- This toothed disc takes a motor's torque from a hexagonal hub and passes it to a link track.
- All sizes in mm, from the wheel's axis, which lies 24.8 above the ground.
- Track: pitch 7.5; hinge knuckles of 1.6 radius; tread 3.2 outside the hinge line. Between knuckles are windows 2.7 wide for the teeth. Outside the hinge line, each link's tread bar reaches 2.2 from one of its hinges, over the end of the windows.
- Hub: hexagon, 12 across flats, slid in along the axis.
- A second toothed disc shares the load. Three M3 posts, 4.7 across flats, join the two on a circle of 9 radius.
- Stall torque 0.25 N m; 64 N on the wheel when a hand leans on the robot.
- Indoor dust and fluff.
- 4,000 a year.

Axle height less tread puts the hinges at a radius of 21.6 mm. At 7.5 mm pitch that is 18 links to the turn, hence 18 teeth.

The disc is laser-cut from 2 mm 5052 aluminium and anodised. In a 2.7 mm window it has 0.7 mm of side play in all. The root circle, 19.9 mm in radius, lies 0.1 mm inside the knuckles. The teeth taper from about 4.2 to 1.5 mm and clear the knuckles by 0.5 mm, but the tread bar on one side by only 0.1 mm. That is 0.6 mm in all, so links drop in freely; the price is some slack on reversing. Their tips, at 22.7 mm, stay 2.1 mm inside the tread.

Even if one tooth took the whole stall force, 0.25 / 0.0216 = 11.6 N, its root would see under 6 MPa.

The hexagonal hole is 12.2 mm across flats. With its flats toward the post holes, 1.3 mm of metal remains between them; with corners there, under 0.4 mm. Three windows leave 5.6 mm spokes, in line with the posts.

CAD program (CadQuery, mm):

```python
"""Inner drive disc."""

import math

import cadquery as cq

M3_CLEAR = 3.2
TEETH = 18
SHEET = 2
TIP_R, ROOT_R, TOOTH_TIP, TOOTH_ROOT = 22.7, 19.9, 1.5, 4.3
RIM_R, HUB_R, SPOKE_W, POST_CIRCLE = 16.6, 9, 5.6, 9
HEX_AF = 12
HEX_PLAY = 0.2


def axis_distance(edge):
    return math.hypot(edge.Center().x, edge.Center().y)


def disc_outline():
    """Teeth, three windows and three post holes, the same on all discs."""
    windows = (
        cq.Workplane("XY")
        .circle(RIM_R)
        .circle(HUB_R)
        .extrude(SHEET)
        .polarArray(RIM_R, 0, 360, 3)
        .rect(RIM_R, SPOKE_W)
        .cutThruAll()
        .edges("|Z")
        .fillet(2)
    )
    foot = ROOT_R - 0.2
    tooth = (
        cq.Workplane("XY")
        .polyline([(foot, -TOOTH_ROOT / 2), (TIP_R, -TOOTH_TIP / 2), (TIP_R, TOOTH_TIP / 2), (foot, TOOTH_ROOT / 2)])
        .close()
        .extrude(SHEET)
    )
    disc = cq.Workplane("XY").circle(ROOT_R).extrude(SHEET)
    for i in range(TEETH):
        disc = disc.union(tooth.rotate((0, 0, 0), (0, 0, 1), i * 360 / TEETH))
    disc = disc.edges("|Z").filter(lambda e: axis_distance(e) < ROOT_R + 0.1).fillet(1)
    disc = disc.edges("|Z").filter(lambda e: axis_distance(e) > TIP_R).fillet(0.6)
    return (
        disc.cut(windows)
        .polarArray(POST_CIRCLE, 0, 360, 3)
        .circle(M3_CLEAR / 2)
        .cutThruAll()
    )


# keyed to the hub
hub_key = (
    cq.Workplane("XY")
    .polygon(6, (HEX_AF + HEX_PLAY) / math.cos(math.radians(30)))
    .extrude(SHEET)
    .rotate((0, 0, 0), (0, 0, 1), 30)
)

result = disc_outline().cut(hub_key)
```
